A toy robot's right forearm is a shell in two halves, closed round the elbow and the hand. This is the half that faces away from the body.

Distances in millimetres from the elbow axis at the seam between the halves; "out" is away from the body along that axis, z points up the arm.
- Upper arm: an eye 6 thick, centred on the seam, 8.6 across, with a 4.2 bore. Its lug, 3 wide, reaches 6.1 from the axis and must stop at 15° back and 75° forward.
- A rubber ring, 4 inside with 1.2 cord, lies on the eye's outer face and must brake the elbow.
- Hand: a peg with a 5 groove, a 1.2 cord ring and an 8.4 flange swivels about z; its shoulder is at z −19 and its flange 2.6 above.
- Inner half: it bears on the eye's inner face, and has a seat there, 4.1 across and 0.6 deep, for a pivot's tip. Two 2 × 7 screws come through it, on the elbow axis and at z −9.7; its floor takes up 1.3 of their length.
- Pull on the hand 70 N, twist at the elbow 0.45 N m.

Plan for 100,000 a year.

Closing two halves round the eye and the hand's peg saves separate pins, so this half carries the elbow's pivot itself. The pivot is 4 mm thick, passes through the eye and enters the inner half by 0.6 mm. With 70 N over 6.9 mm it bends at 70 × 6.9/8 = 60 N mm, about 10 MPa. The elbow screw threads into its end and draws the halves together.

That screw also sets the friction: the ring's seat lies 0.9 mm beyond the eye, which squeezes the cord by a quarter. A sector cut round the eye gives the lug its travel, and the ends of the sector stop it. Behind the rear stop the shell is left solid.

At the wrist, a 2.5 mm floor has half a 6.9 mm bore, flared at the seam so the hand's ring slips in as the shell closes; the flange can't pull through it. The rest is ABS, 1.3 mm thick, with a 4 mm boss for the second screw.

The model, in CadQuery:

```python
"""Forearm outer right."""

import math
import cadquery as cq

DRAFT = 1
PIN_DRAFT = 0.8
ARM_WALL = 1.3
RING_CORD, RING_ROOM = 1.2, 0.9  # the elbow is braked by an O-ring of 70 Shore A; the elbow screw squeezes it 25 %
RING_GLAND = 0.95
PILOT_D, PILOT_L, LEAD_IN, BOSS_D = 1.7, 6.5, 0.2, 4
FOREARM = ((0, 0, -10), (8.6, 8.6, 9.2, 9.8, 12.8, 15), (2.4, 2.4), (2.3, 2.2), (2.2, 2.3), (2.4, 2.5), 0)
PIVOT_D = 4
PIVOT_SINK = 0.6
KNUCKLE_T = 6
ELBOW_R = 4.6
ELBOW_W = 13.2
ELBOW_SCREW_X = KNUCKLE_T / 2 + PIVOT_SINK
LUG_W, LUG_L = 3, 6.1  # on the knuckle; it stops the elbow at both ends
SADDLE = [(0, -3.2), (-4.7, -3.2), (-5.6, -6), (0, -6)]  # under the forearm's ears, the lug's front stop
CUFF, FOREARM_SCREW_Z, WRIST_Z = [(12, 2.2), (4.3, 2.2), (4.4, -2, 3), (0.5, -4.6, 4), (-12, -6.6)], -9.7, -19
WRIST_D = 5
WRIST_L = 2.5
ELBOW_RANGE = (-15, 75)
X = cq.Vector(1, 0, 0)


def pebble(form, inset=0.0):
    """A sculpted body, lofted through evenly spaced sections; inset gives the same body so far under its skin."""
    centre, radii, plan, side_fall, front_fall, back_fall, lean = form
    left, right, front, back, down, up = (r - inset for r in radii)

    def level(t):
        falls = [(1 - abs(t) ** n[t > 0]) ** (1 / n[t > 0]) for n in (side_fall, front_fall, back_fall)]
        return (t * (up if t > 0 else down), *falls)

    levels = [level(math.sin(math.pi / 2 * math.sin(math.pi * (k / 1000 - 0.5)))) for k in range(1, 1000)]
    fine = [v for v in levels if min(v[1:]) > 0.22]
    reach = (1, (left + right) * 0.35, front / 2, back / 2)
    run = [0]
    for a, b in zip(fine, fine[1:]):
        run.append(run[-1] + math.hypot(*(r * (q - p) for r, p, q in zip(reach, a, b))))
    sections = []
    for k in range(25):
        goal = run[-1] * k / 24
        z, wide, fore, aft = fine[min(sum(r < goal for r in run), len(fine) - 1)]
        points = []
        for j in range(3, 31):
            c, s = math.cos(j * math.tau / 28), math.sin(j * math.tau / 28)
            r = (abs(c) ** plan[s > 0] + abs(s) ** plan[s > 0]) ** (-1 / plan[s > 0])
            y = r * s * (back * aft if s > 0 else front * fore)
            points.append(cq.Vector(*centre) + cq.Vector(r * c * (right if c > 0 else left) * wide - lean * y, y, z))
        edge = cq.Edge.makeSpline(points, periodic=True, parameters=list(range(29)))
        sections.append(cq.Wire.assembleEdges([edge]))
    return cq.Workplane(obj=cq.Solid.makeLoft(sections))


def outline(corners, x=0.0, grow=0.0):
    """A counterclockwise polygon of (y, z) or (y, z, inner corner radius) at x, its sides moved outward by grow."""
    points = [cq.Vector(x, *c[:2]) for c in corners]
    sides = [(b - a).normalized() for a, b in zip(points, points[1:] + points[:1])]
    moved = [p + (a + b).cross(X) * (grow / (1 + a.dot(b))) for p, a, b in zip(points, sides[-1:] + sides, sides)]
    wire = cq.Wire.makePolygon(moved, close=True)
    for corner, point in zip(corners, moved):
        if corner[2:]:
            vertex = min(wire.Vertices(), key=lambda v: (v.Center() - point).Length)
            wire = wire.fillet2D(corner[2] - grow, [vertex])
    return wire


def slab(corners, depth, grow=0.0):
    """An outline on the seam, drawn out along x with draft."""
    narrowing = depth * math.tan(math.radians(DRAFT))
    return cq.Workplane(
        obj=cq.Solid.makeLoft([outline(corners, 0, grow), outline(corners, depth, grow - narrowing)], True)
    )


def pilot(x, z, depth=PILOT_L):
    """A screw's pilot hole, which runs from its mouth along +x."""
    r = PILOT_D / 2
    return (
        cq.Workplane("XY", origin=(x, 0, z))
        .polyline([
            (-0.5, 0),
            (-0.5, r + LEAD_IN),
            (0, r + LEAD_IN),
            (LEAD_IN, r),
            (depth, r - depth * math.tan(math.radians(PIN_DRAFT))),
            (depth, 0),
        ])
        .close()
        .revolve(360, (0, 0), (1, 0))
    )


def on_arm(x, z, out):
    """The point (x, z) turned about the origin by that angle, in degrees; for the lug's sector they are the forearm's y and z."""
    c, s = math.cos(math.radians(out)), math.sin(math.radians(out))
    return x * c - z * s, x * s + z * c


def forearm_body(inset):
    floor = WRIST_Z + inset * (WRIST_L / ARM_WALL - 1)
    return pebble(FOREARM, inset).intersect(slab([(-12, floor), (12, floor), *CUFF], 12, grow=-inset))


def knuckle_room():
    """The knuckle's clearance, and the sector in which its lug swings."""
    low, high = ELBOW_RANGE
    length = KNUCKLE_T + 0.15
    plane = cq.Workplane("YZ", origin=(-KNUCKLE_T / 2, 0, 0))
    sector = plane.polyline([
        on_arm(-LUG_W / 2, 0, low),
        on_arm(-LUG_W / 2, -10, low),
        (10, -10),
        on_arm(LUG_W / 2, -10, high),
        on_arm(LUG_W / 2, 0, high),
    ]).close().extrude(length)
    return (
        plane.circle(LUG_L + 0.35).extrude(length)
        .union(plane.moveTo(-1.25, -(LUG_L + 1) / 2).rect(5.5, LUG_L + 1).extrude(length))
        .intersect(sector)
        .union(plane.circle(ELBOW_R + 0.25).extrude(length))
    )


def wrist_hole():
    """Flared at the seam, where the ring comes in."""
    r = WRIST_D / 2 + RING_GLAND
    plane = cq.Workplane("XY", origin=(0, 0, WRIST_Z - 1))
    flare = (
        plane.polyline([(0, r + 0.45), (2, r - 0.75), (2, 0.75 - r), (0, -r - 0.45), (-2, 0.75 - r), (-2, r - 0.75)])
        .close()
        .extrude(WRIST_L + 1.6)
    )
    return plane.circle(r).extrude(WRIST_L + 1.6).union(flare)


def forearm_half():
    elbow = (
        cq.Workplane("XY")
        .polyline([(0.5, 0), (0.5, ELBOW_R + 0.1), (ELBOW_W / 2, ELBOW_R), (ELBOW_W / 2, 0)])
        .close()
        .revolve(360, (0, 0), (1, 0))
        .faces(">X").edges().fillet(0.8)
    )
    # solid behind the lug's rear stop
    rear_stop = (
        cq.Workplane("XZ")
        .polyline([(0, -1), (12, -1 - 12 * math.tan(math.radians(DRAFT))), (12, 6), (0, 6)])
        .close()
        .extrude(-12)
    )
    panel_bottom, panel_top = WRIST_Z - 1, FOREARM_SCREW_Z + 1.5
    panel_line = (
        cq.Workplane("YZ", origin=(4.5, 0, 0))
        .moveTo(0, (panel_bottom + panel_top) / 2)
        .rect(0.6, panel_top - panel_bottom)
        .extrude(6)
    )
    return (
        forearm_body(0)
        .union(elbow)
        .union(slab(SADDLE, ELBOW_W / 2 - 1.2))
        .cut(forearm_body(ARM_WALL).cut(rear_stop))
        .cut(knuckle_room())
        .cut(wrist_hole())
        .cut(panel_line.cut(pebble(FOREARM, 0.25)))
    )


def make_forearm_outer_left():
    ring_room = cq.Workplane("YZ").circle(PIVOT_D / 2 + 1.25 * RING_CORD).extrude(KNUCKLE_T / 2 + RING_ROOM)
    pivot = (
        cq.Workplane("YZ", origin=(-ELBOW_SCREW_X, 0, 0))
        .circle(PIVOT_D / 2)
        .extrude(KNUCKLE_T + 1 + PIVOT_SINK)
        .faces("<X").edges().chamfer(LEAD_IN)
    )
    screw_boss = cq.Workplane(
        obj=cq.Solid.makeCone(
            BOSS_D / 2,
            BOSS_D / 2 + 10 * math.tan(math.radians(PIN_DRAFT)),
            10,
            cq.Vector(0, 0, FOREARM_SCREW_Z),
            X,
        )
    )
    # ornamental groove in the elbow's outer face
    groove = cq.Workplane("YZ", origin=(ELBOW_W / 2 - 0.25, 0, 0)).circle(5.6 / 2).circle(4.6 / 2).extrude(1)
    return (
        forearm_half()
        .cut(ring_room)
        .union(pivot)
        .cut(pilot(-ELBOW_SCREW_X, 0))
        .union(screw_boss.intersect(forearm_body(ARM_WALL - 0.4)))
        .cut(pilot(0, FOREARM_SCREW_Z, 7))
        .cut(groove)
    )


part = make_forearm_outer_left()

result = part.mirror("YZ")
```
